Two rotor blades pull outward with 6.8 kN each, and this part joins them through the rotor hub so that the pulls cancel. All positions count from the hub's middle and repeat on both sides. A rubber damper with a 12 mm bore lies from 16 to 28 mm. The blade grip's bearings, all with 12 mm bores, lie at 30 to 36, 58 to 67 and 67.5 to 75.5 mm. A hardened washer, 15 mm across and 2 mm thick, must hold each stack on from outside. The part rocks a degree or two in the rubber while the rotor turns at 1,300 rpm outdoors. One per craft, 120 a year.

The bearings settle the diameter at 12 mm, and a length of 151 mm brings both ends level with the outermost rings. What remains is how to hold 6.8 kN at each end.

I put an M8 thread 20 mm deep into each end, so that a screw draws the washer against the stack. The ring of steel left round the thread is π/4 × (12² − 8²) = 63 mm², and carries 108 MPa.

The pull is steady but the bending reverses every turn, so I use 42CrMo4, quenched and tempered. The ends are tapped and the bar turned first. Grinding comes after hardening, to give every bearing the same true seat. There is no step or groove along the outside to start a crack, only a 0.5 mm chamfer at each end. Left bare, though, this steel rusts outdoors, and a rust pit starts a crack as a groove would. So the outside gets a film of lithium grease, which the damper's nitrile rubber stands, when the head is put together, and a fresh one whenever the grips come off. The threads stay free of grease, because threadlocker holds their screws.

The model, in CadQuery:

```python
"""Spindle, along Z from one end; the hub's middle lies at z = 75.5."""

import cadquery as cq

EDGE = 0.5  # lead-in chamfer of bores, seats and shaft ends
PITCH = {3: 0.5, 4: 0.7, 5: 0.8, 6: 1, 8: 1.25, 10: 1}  # ISO metric threads; M10 is fine
B6001 = (12, 28, 8)
GRIP_THRUST = (12, 26, 9)
SPINDLE_D = 12
SPINDLE_THREAD = 20
GRIP_THRUST_X = 58
SHIM_T = 0.5
SPINDLE_HALF = GRIP_THRUST_X + GRIP_THRUST[2] + SHIM_T + B6001[2]


def tapped_end(body, size, depth, face):
    """A blind thread in the end of a turned piece."""
    core = round(size - PITCH[size], 1)
    return (
        body.faces(face).workplane().hole(core, depth + 3 * PITCH[size])
        .faces(face).workplane().hole(size, depth)
    )


def make_post(diameter, length, size, depth):
    post = cq.Workplane("XY").circle(diameter / 2).extrude(length).edges("%CIRCLE").chamfer(EDGE)
    for face in ("<Z", ">Z"):
        post = tapped_end(post, size, depth, face)
    return post


result = make_post(SPINDLE_D, 2 * SPINDLE_HALF, 8, SPINDLE_THREAD)  # greased outside against rust; the threads stay clean for threadlocker
```
